Close the open end of a welded track bed, and stiffen it where the carriage's buffers stand. Six ends a year, on straight and curved beds.

Datum: floor level, middle of the bed.
- Side webs: 15 mm steel, outer faces at ±285 mm. The rails begin beyond these faces, and nothing may stick out there.
- The bed's top is at 720 mm.
- An open trough runs out through the end: its walls' inner faces are at ±160 mm and its floor's top is at 428 mm. It must stay open.
- Buffers stand on the top, at ±222 mm and 780 mm up. Allow 10 kN along the track from a carriage that runs into one.
- The neighbours are mild steel; painted afterwards.

A flat plate across the end ties both webs together below the trough, and backs each of them up to the top, where a buffer pushes. It is laser-cut from S235, 570 x 720 mm, so it ends flush with the webs' outer faces and the bed's top and leaves the rails free.

The trough leaves through a notch 320 mm wide, down to 428 mm, with 8 mm radii in its lower corners. On each side of it an arm 125 mm wide ends just below the buffer and backs the web.

The plate is 15 mm thick like the webs, so neither side of the weld is the weak one. It lies against the webs' ends, flush with them outside, and behind it the bed is already a shut box, so there is no corner in which a fillet can be laid. With square edges the plate couldn't be welded soundly, so both of its 720 mm side edges have an 8 mm bevel at 45° on the face toward the webs. The seam fills the bevel from outside and is ground flush, so that the rails stay free. Eight 18 mm holes are cut below the trough.

CAD program (build123d, mm):

```python
"""Bed end, drawn lying flat: x across from the bed's middle, y up from the floor, z outward from the webs' ends."""

from build123d import *

BED_HALF = 285
BED_TOP = 720
BED_SKIN = 8
TROUGH = 160
TROUGH_UP = 420
BED_END = 15
BEVEL = 8  # for the seams to the webs, which are laid from outside
END_HOLES = [(x, z) for x in (-90, 90) for z in (150, 190, 230, 290)]
DOWN = (Align.CENTER, Align.CENTER, Align.MAX)
CUT = Mode.SUBTRACT


def spots(points, at=Pos()):
    return [at * Pos(*p) for p in points]


def block(x0, x1, y0, y1, z0, z1, at=Pos(), mode=Mode.ADD):
    with Locations(at * Pos(x0, y0, z0)):
        Box(x1 - x0, y1 - y0, z1 - z0, align=Align.MIN, mode=mode)


def holes(places, d, depth):
    """Holes that go down from each place."""
    with Locations(*places):
        Cylinder(d / 2, depth, align=DOWN, mode=CUT)


def oblong(w, h, r, x=0, y=0):
    with BuildSketch() as sketch:
        with Locations((x, y)):
            RectangleRounded(w, h, r)
    return sketch.sketch


def slab(sketch, z0, z1, at=Pos(), mode=Mode.ADD):
    extrude(at * Pos(0, 0, z0) * sketch, z1 - z0, dir=Plane(at).z_dir, mode=mode)


with BuildPart() as part:
    block(-BED_HALF, BED_HALF, 0, BED_TOP, 0, BED_END)
    chamfer(part.edges().filter_by(Axis.Y).group_by(Axis.Z)[0], BEVEL)  # both side edges, toward the webs
    slab(oblong(2 * TROUGH, 2 * (BED_TOP - TROUGH_UP - BED_SKIN), 8, 0, BED_TOP), 0, BED_END, mode=CUT)
    holes(spots(END_HOLES, Pos(0, 0, BED_END)), 18, BED_END)

result = part.part
```
